Driven by a reducer with up to 40 N m, this robot arm carries two ball studs at its elbow, 160 mm from the shoulder, and must be light because it reverses several times a second. From the reducer's output face, which has a 20 H7 recess and, on a 31.5 mm circle, seven M5 threads and a 5 H7 hole for a pin with a 7 mm collar 2 mm thick, the middle between the balls lies 33 mm outward; the studs have M5 threads 11 mm long and 10 mm collars whose seats face apart, 40 mm from each other, and their rods pull with up to 750 N each, lean 44° either way and are joined by springs 16 mm from the balls. For zeroing, a 5 mm pin with an 8 mm shoulder passes through the arm into a 5 H7 hole in the reducer's fixed bracket, 40 mm from the shoulder axis, and its shoulder must stop 8 mm short of the output face; 300 arms are needed a year.

Low inertia and sideways stiffness matter most, so the arm is milled from 6061-T6 and anodised. A 16 mm hub lies on the output, and the blade cranks across to the elbow and widens there to 36 mm. Bosses 2 mm high complete the 40 mm between seats and give the leaning rods room. The underside arches upward near the elbow, clear of the springs.

A pilot 3 mm long centres the arm. The pin's collar lies in a recess 2.2 mm deep, so the hub still seats flat.

The weakest place is the zeroing pocket. If both rods pulled with 750 N at 44°, they would bend it sideways with 1,500 × 0.69 × 120 mm, about 125 N m. The rest of their pull, up to 1,500 × 0.72 along the arm, acts 24 mm beside the blade's middle there and adds about 26 N m. Counting only the 28 mm of blade beside the pocket, that gives some 150 MPa; the alloy yields at about 240.

The pocket's floor stops the pin's shoulder. The slot beyond is 5 H7 wide and 6 mm long, along the arm, so only the angle is fixed.

The part in CadQuery (millimetres):

```python
"""Upper arm. x runs from the shoulder to the elbow, y is up, z toward the motor; z = 0 is the middle of the elbow."""

import math
import cadquery as cq

ARM_L = 160
HUB_FACE = 17
OUTPUT_FACE = 33
PITCH = {4: 0.7, 5: 0.8, 6: 1, 8: 1.25, 10: 1.5, 12: 1.75}
TAP_DRILL = {4: 3.3, 5: 4.2, 6: 5, 8: 6.8, 10: 8.5, 12: 10.2}
CLEAR = {4: 4.5, 5: 5.5, 6: 6.6, 8: 9}
LEAD_IN = 0.4                               # at the mouth of every seat and on every spigot
ZERO_D, ZERO_R = 5, 40                      # the bracket's hole and the width of the arm's slot, both H7
ZERO_SLOT = 6                               # the slot lies along the arm, so the two radii may differ by 0.5
ZERO_POCKET_D, ZERO_FLOOR = 10, 25          # a pocket leads to the slot; its floor, along the shoulder, stops the pin
OUTPUT_PILOT = 20
OUTPUT_PCD = 31.5
ARM_M = 5
ARM_SCREWS = 7
PIN_D = 5
PIN_ANGLE = 180
HUB_R, TIP_R, TIP_W = 26, 5, 40
BOSS_D, BOSS_H = 2 * TIP_R, 2               # under each stud, so that a rod swings 47 degrees to either side; the work space takes 44
BLADE_W = TIP_W - 2 * BOSS_H
BACK_R, CROWN_R, CROWN_H = 600, 80, 28
BELLY_R, CROOK_R, CROOK_H = 200, 40, 4
FLARE_TO = 147
PILOT_L, FIT = 3, 0.02
PIN_SINK_D, PIN_SINK = 7.5, 2.2             # the collar's recess in the arm
STUD_M = 5
STUD_TAP_L, STUD_LEAD = 12.5, 0.3


def polar(r, angle):
    return r * math.cos(math.radians(angle)), r * math.sin(math.radians(angle))


def circle_of(pcd, count, first=0):
    return [polar(pcd / 2, first + 360 * k / count) for k in range(count)]


def meeting(a, ra, b, rb, side):
    """The point that lies ra from a and rb from b, left (1) or right (-1) of the way from a to b."""
    length = (b - a).Length
    way = (b - a).normalized()
    along = (ra ** 2 - rb ** 2 + length ** 2) / (2 * length)
    return a + way * along + cq.Vector(-way.y, way.x) * (side * math.sqrt(ra ** 2 - along ** 2))


def toward(a, b, distance):
    return a + (b - a).normalized() * distance


def turned(*points):
    """A round piece about z, from the (diameter, z) corners of half its section."""
    return cq.Workplane("XZ").polyline([(d / 2, z) for d, z in points]).close().revolve(360, (0, 0, 0), (0, 1, 0))


def seat(d, depth, lead=LEAD_IN):
    """The room of a hole that goes down from z = 0, with a lead-in at its mouth."""
    return turned((0, 0), (d + 2 * lead, 0), (d, -lead), (d, -depth), (0, -depth))


def tapped(m, depth, lead):
    """The room of a tapped hole that goes down from z = 0, with the drilled hole beyond it."""
    core, end = TAP_DRILL[m], depth + 2 * PITCH[m]
    return turned((0, 0), (m + 2 * lead, 0), (m, -lead), (m, -depth), (core, -depth), (core, -end),
                  (0, -end - core / 2 * math.tan(math.radians(20))))


ARM_PIN, *ARM_HOLES = circle_of(OUTPUT_PCD, ARM_SCREWS + 1, PIN_ANGLE)
ARM_ZERO = (ZERO_R, 0)


def arm_outline():
    """The arm from the side: a back that bends down over a crown to the tip, and a belly that arches clear of the springs."""
    hub, tip = cq.Vector(0, 0), cq.Vector(ARM_L, 0)
    crown, crook = (cq.Vector(ARM_L - math.sqrt(off ** 2 - y ** 2), y) for off, y in ((CROWN_R - TIP_R, CROWN_H - CROWN_R), (CROOK_R + TIP_R, CROOK_H - CROOK_R)))
    back = meeting(hub, BACK_R - HUB_R, crown, BACK_R - CROWN_R, -1)
    belly = meeting(hub, BELLY_R + HUB_R, crook, BELLY_R - CROOK_R, -1)
    a, knee, b = toward(back, hub, BACK_R), toward(back, crown, BACK_R), toward(crown, tip, CROWN_R)
    c, d, e = toward(crook, tip, CROOK_R), toward(belly, crook, BELLY_R), toward(belly, hub, BELLY_R)
    return (
        cq.Workplane("XY")
        .moveTo(a.x, a.y)
        .threePointArc(toward(back, (a + knee) * 0.5, BACK_R), knee)
        .threePointArc(toward(crown, (knee + b) * 0.5, CROWN_R), b)
        .threePointArc((ARM_L + TIP_R, 0), c)
        .threePointArc(toward(crook, (c + d) * 0.5, CROOK_R), d)
        .threePointArc(toward(belly, (d + e) * 0.5, BELLY_R), e)
        .threePointArc((-HUB_R, 0), a)
        .close()
    )


blade = (
    cq.Workplane("XZ")
    .moveTo(FLARE_TO, -BLADE_W / 2)
    .lineTo(ARM_L + HUB_R, -BLADE_W / 2)
    .lineTo(ARM_L + HUB_R, BLADE_W / 2)
    .lineTo(FLARE_TO, BLADE_W / 2)
    .lineTo(HUB_R, OUTPUT_FACE)
    .lineTo(-2 * HUB_R, OUTPUT_FACE)
    .lineTo(-2 * HUB_R, HUB_FACE)
    .lineTo(HUB_R, HUB_FACE)
    .tangentArcPoint((FLARE_TO, -BLADE_W / 2), relative=False)
    .close()
    .extrude(2 * HUB_R, both=True)
)
boss = cq.Workplane("XY").center(ARM_L, 0).circle(BOSS_D / 2).extrude(TIP_W / 2, both=True)
pilot = cq.Workplane("XY", origin=(0, 0, OUTPUT_FACE)).circle((OUTPUT_PILOT - FIT) / 2).extrude(PILOT_L)      # pilot in the output flange

arm = (
    arm_outline()
    .extrude(OUTPUT_FACE + TIP_W, both=True)
    .intersect(blade)
    .union(boss)
    .union(pilot)
    .faces(">Z").edges().chamfer(LEAD_IN)
)

screw_holes = cq.Workplane("XY").pushPoints(ARM_HOLES).circle(CLEAR[ARM_M] / 2).extrude(OUTPUT_FACE + PILOT_L)
pin_sink = cq.Workplane("XY", origin=(*ARM_PIN, OUTPUT_FACE - PIN_SINK)).circle(PIN_SINK_D / 2).extrude(PIN_SINK)
pin_seat = seat(PIN_D, OUTPUT_FACE - HUB_FACE).translate((*ARM_PIN, OUTPUT_FACE - PIN_SINK))
arm = arm.cut(screw_holes).cut(pin_sink).cut(pin_seat)

zero_pocket = cq.Workplane("XY").center(*ARM_ZERO).circle(ZERO_POCKET_D / 2).extrude(ZERO_FLOOR)
zero_slot = cq.Workplane("XY").center(*ARM_ZERO).slot2D(ZERO_SLOT, ZERO_D).extrude(OUTPUT_FACE)
slot_reach = (ZERO_SLOT + ZERO_POCKET_D) / 4        # between the slot's end and the pocket's wall
arm = (
    arm.cut(zero_pocket)
    .cut(zero_slot)
    .edges(cq.selectors.BoxSelector(
        (ZERO_R - slot_reach, -slot_reach, ZERO_FLOOR - 1),
        (ZERO_R + slot_reach, slot_reach, ZERO_FLOOR + 1),
        boundingbox=True,
    ))
    .chamfer(LEAD_IN)
)

stud_hole = tapped(STUD_M, STUD_TAP_L, STUD_LEAD).translate((ARM_L, 0, TIP_W / 2))
result = arm.cut(stud_hole).cut(stud_hole.mirror("XY"))
```
